To lock a turning table, a block at its edge must press the rim down on its seat. Heights are from the seat and radii from the table's axis. The rim has 100 mm radius, with a groove cut in to 95 mm between heights 9 and 15 mm; an M8 bolt stands at 108 mm radius and pulls with 3.1 kN. The frame offers a ledge 2 mm below the seat, reaching from 115.9 to 119.2 mm radius and 24.4 mm wide. The block must not turn with the bolt or press on the table when loose, and it works among chips and coolant. There are two per unit, 3,000 a year.

The block is a small lever: the bolt pulls in the middle, the heel stands on the frame and the lip presses the rim. Lip and heel both bear about 9.5 mm from the bolt, so half the pull, 1.56 kN, reaches the table.

It is milled from C45 bar, 24 mm wide, and stands 14.5 mm above the seat. That leaves 0.5 mm under the groove's upper face. The lip is 5.5 mm thick, and bending at its root is 1,560 × 2.5 / 121 = 32 MPa. Between lip and heel the underside is relieved to 1 mm above the seat, so only the two ends bear.

The heel drops into the ledge and its straight inner face stops the block from swivelling. The hole is 8.4 mm, which lets the block rock slightly as it tightens.

CAD program (build123d, mm):

```python
"""Clamp block. The origin is on the bolt's axis, level with the seat, and x points away from the table.
SEAT_Z and GROOVE_Z are heights from the frame's back."""

from build123d import *

SEAT_Z = 68
GROOVE_Z = (77, 83)
CLAMP_W = 24
CLAMP_H = 14.5
CLAMP_LIP, CLAMP_THROAT, CLAMP_HEEL, CLAMP_BACK, CLAMP_RELIEF, CLAMP_HOLE = -11, -7, 8, 11, 1, 8.4  # from the bolt, but the relief is a height above the seat and the hole a diameter
REBATE_DEEP = 2

lip = GROOVE_Z[0] - SEAT_Z
with BuildPart() as block:
    with BuildSketch(Plane.XZ) as side:
        Polygon((CLAMP_LIP, lip), (CLAMP_THROAT, lip), (CLAMP_THROAT, CLAMP_RELIEF), (CLAMP_HEEL, CLAMP_RELIEF), (CLAMP_HEEL, -REBATE_DEEP),
                (CLAMP_BACK, -REBATE_DEEP), (CLAMP_BACK, CLAMP_H), (CLAMP_LIP, CLAMP_H), align=None)
    extrude(amount=CLAMP_W / 2, both=True)
    fillet(block.edges().filter_by(Axis.Z).group_by(Axis.X)[-1], 1.5)
    Hole(CLAMP_HOLE / 2)

result = block.part
```
